A snap-on face for a pool robot's wheel hides the axle screw, and comes off when the wheel has to be removed. Measured outward from the inner face of the wheel's web: the rim's bore is 157 mm at its mouth, at 30 mm, and has a bead inside, 155.6 mm across, from 17 to 18.5 mm. Six spokes end at 18 mm out to a radius of 28 mm, then slope down to 12 mm at a radius of 72 mm and stay there to the rim. The screw's head reaches 29.4 mm. A soft tyre's lip, 149.6 mm across inside, begins at 30 mm, and its face lies at 35.5 mm; the tyre, not this part, should meet the pool wall. It sees sun, chlorine and the push of a hand. Four to a robot, 80,000 a year.

The wheel offers a bead all round, so I use snap hooks and no screws. ASA keeps its colour in the sun, and injection moulding forms hooks and face in one.

The disc is 153 mm across and 1.8 mm thick, and its edge tucks under the tyre's lip. It domes by 2 mm to a height of 32 mm: 3.5 mm behind the tyre's face, and 0.8 mm clear of the screw.

Six hooks, 15.5 mm wide at their roots and about 1.5 mm thick, reach behind the bead. They bend by 0.6 mm over 10 mm to pass it, a strain of roughly 1.3 %. Their edges taper by 4°, where the mould shuts. A ring at 24 mm radius stands on the spokes, so a thumb cannot push the middle in. An 8 mm notch in the edge, between two hooks, takes a blade to pry it off. The pattern on the face is sunk 0.5 mm.

CAD program (FreeCAD, mm):

```python
"""Wheel cover."""

import math
import FreeCAD as App
import Part
from FreeCAD import Vector


def tan(degrees):
    return math.tan(math.radians(degrees))


RIB_DRAFT = 0.65  # ribs, bosses, bores and seats
SHUT_DRAFT = 4  # where one half of a mould shuts on the other
TYRE_R = 85
RIM_IN = 78.2
RIM_W = 30
BEAD_AT = 17
SPOKES = 6
SPOKE_H = 18
SPOKE_END_H = 12
TYRE_LIP_R = 75
COVER_R, COVER_T, COVER_CROWN, COVER_GROOVE_R, KEYHOLE_R, HOOK_W, COVER_SEAT_R = 76.6, 1.8, 2, 66, 27, 15.5, 24
HOOK_ROOT = RIM_W - COVER_T - 1.5
RIPPLE_RS, RIPPLE_W = (33, 39, 45), 32
ORIGIN, AXIS_Z = Vector(0, 0, 0), Vector(0, 0, 1)


def rectangle(x0, x1, y0, y1, z):
    return Part.makePolygon([Vector(x, y, z) for x, y in ((x0, y0), (x1, y0), (x1, y1), (x0, y1), (x0, y0))])


def slab(x0, x1, y0, y1, z0, z1, draft=RIB_DRAFT):
    """A block that has these sizes at z0 and narrows toward z1 by its draft."""
    d = abs(z1 - z0) * tan(draft)
    return Part.makeLoft([rectangle(x0, x1, y0, y1, z0), rectangle(x0 + d, x1 - d, y0 + d, y1 - d, z1)], True, True)


def turned(*points):
    """The solid of revolution of a profile (r, z) about z, with its seam at -y."""
    outline = [Vector(0, -r, z) for r, z in points]
    return Part.Face(Part.makePolygon(outline + outline[:1])).revolve(ORIGIN, AXIS_Z, 360)


def crown(drop, to, r=80, seam=0):
    """What lies between the wheel cover's domed face, lowered by drop, and the height to; seam is the angle of its seam."""
    radius = COVER_R**2 / (2 * COVER_CROWN)
    edge = lambda x: Vector(x, 0, RIM_W + COVER_CROWN - drop - radius + math.sqrt(radius**2 - x**2))
    dome = Part.BSplineCurve()
    dome.interpolate(Points=[edge(0), edge(r / 2), edge(r)], InitialTangent=Vector(1, 0, 0), FinalTangent=Vector(1, 0, -r / radius))
    sides = Part.makePolygon([edge(r), Vector(r + 0.2, 0, to), Vector(0, 0, to), edge(0)])
    section = Part.Wire([dome.toShape()] + sides.Edges)
    return Part.Face(section).revolve(ORIGIN, AXIS_Z, 360).rotated(ORIGIN, AXIS_Z, seam)


def cover_hooks(z):
    """The rooms of the wheel cover's hooks, which taper from their roots down to z."""
    hook = slab(COVER_GROOVE_R, 100, -HOOK_W / 2, HOOK_W / 2, HOOK_ROOT, z, draft=SHUT_DRAFT)
    return [hook.rotated(ORIGIN, AXIS_Z, 360 * k / SPOKES) for k in range(SPOKES)]


def ripple(r, z0, z1):
    """A piece of a ring about z, as wide across as the ripples are."""
    ro, ri, y = r + 0.9, r - 0.9, RIPPLE_W / 2
    xo, xi = math.sqrt(ro**2 - y**2), math.sqrt(ri**2 - y**2)
    outline = Part.Wire([
        Part.Arc(Vector(xo, -y, z0), Vector(ro, 0, z0), Vector(xo, y, z0)).toShape(),
        Part.LineSegment(Vector(xo, y, z0), Vector(xi, y, z0)).toShape(),
        Part.Arc(Vector(xi, y, z0), Vector(ri, 0, z0), Vector(xi, -y, z0)).toShape(),
        Part.LineSegment(Vector(xi, -y, z0), Vector(xo, -y, z0)).toShape(),
    ])
    return Part.Face(outline).extrude(Vector(0, 0, z1 - z0))


def keyhole(height):
    """The keyhole's outline, open to the ring groove, as a prism."""
    r, x = KEYHOLE_R, math.sqrt(COVER_GROOVE_R**2 - KEYHOLE_R**2)
    outline = Part.Wire([
        Part.Arc(Vector(0, r, 0), Vector(-r, 0, 0), Vector(0, -r, 0)).toShape(),
        Part.LineSegment(Vector(0, -r, 0), Vector(x, -r, 0)).toShape(),
        Part.Arc(Vector(x, -r, 0), Vector(COVER_GROOVE_R, 0, 0), Vector(x, r, 0)).toShape(),
        Part.LineSegment(Vector(x, r, 0), Vector(0, r, 0)).toShape(),
    ])
    return Part.Face(outline).extrude(Vector(0, 0, height))


def make_wheel_cover():
    foot, barb = SPOKE_END_H + 1, RIM_IN + RIM_W * tan(RIB_DRAFT) - 0.15
    top = RIM_W + 4
    cover = turned((0, foot), (COVER_R + 0.2, foot), (barb, BEAD_AT - 1.2), (barb, BEAD_AT - 0.1), (COVER_R + 0.1, BEAD_AT - 0.1), (COVER_R - 0.1, top), (0, top))
    cover = cover.cut(crown(0, RIM_W + 6))
    cover = cover.cut(crown(COVER_T, foot, COVER_R - 1.5, seam=-90))

    skirt = Part.makeCylinder(TYRE_R, HOOK_ROOT - foot, Vector(0, 0, foot))
    for hook in cover_hooks(foot):
        skirt = skirt.cut(hook)
    cover = cover.cut(skirt)  # six hooks remain of the skirt

    seat = turned((COVER_SEAT_R - 0.55, SPOKE_H + 0.1), (COVER_SEAT_R + 0.55, SPOKE_H + 0.1), (COVER_SEAT_R + 0.7, RIM_W + 0.6), (COVER_SEAT_R - 0.7, RIM_W + 0.6))
    cover = cover.fuse(seat)  # stands on the spokes

    notch = Part.makeBox(8, COVER_R + 2 - TYRE_LIP_R, top - BEAD_AT, Vector(-4, -COVER_R - 2, BEAD_AT))
    cover = cover.cut(notch)  # pry notch under the tyre's lip

    # keyhole with its centre boss and three ripples, and the ring groove
    groove = Part.makeCylinder(COVER_GROOVE_R + 0.7, top).cut(Part.makeCylinder(COVER_GROOVE_R - 0.7, top))
    sunk = keyhole(top).cut(Part.makeCylinder(KEYHOLE_R - 1.5, top)).fuse(groove)
    cover = cover.cut(sunk.common(crown(0.5, RIM_W + 6, seam=180)))
    above = crown(0, RIM_W + 6, seam=180)
    for r in RIPPLE_RS:
        cover = cover.fuse(ripple(r, RIM_W + 0.2, top).cut(above))  # rooted within the cover's thickness
    return cover.removeSplitter()


result = make_wheel_cover()
Part.show(result)
```
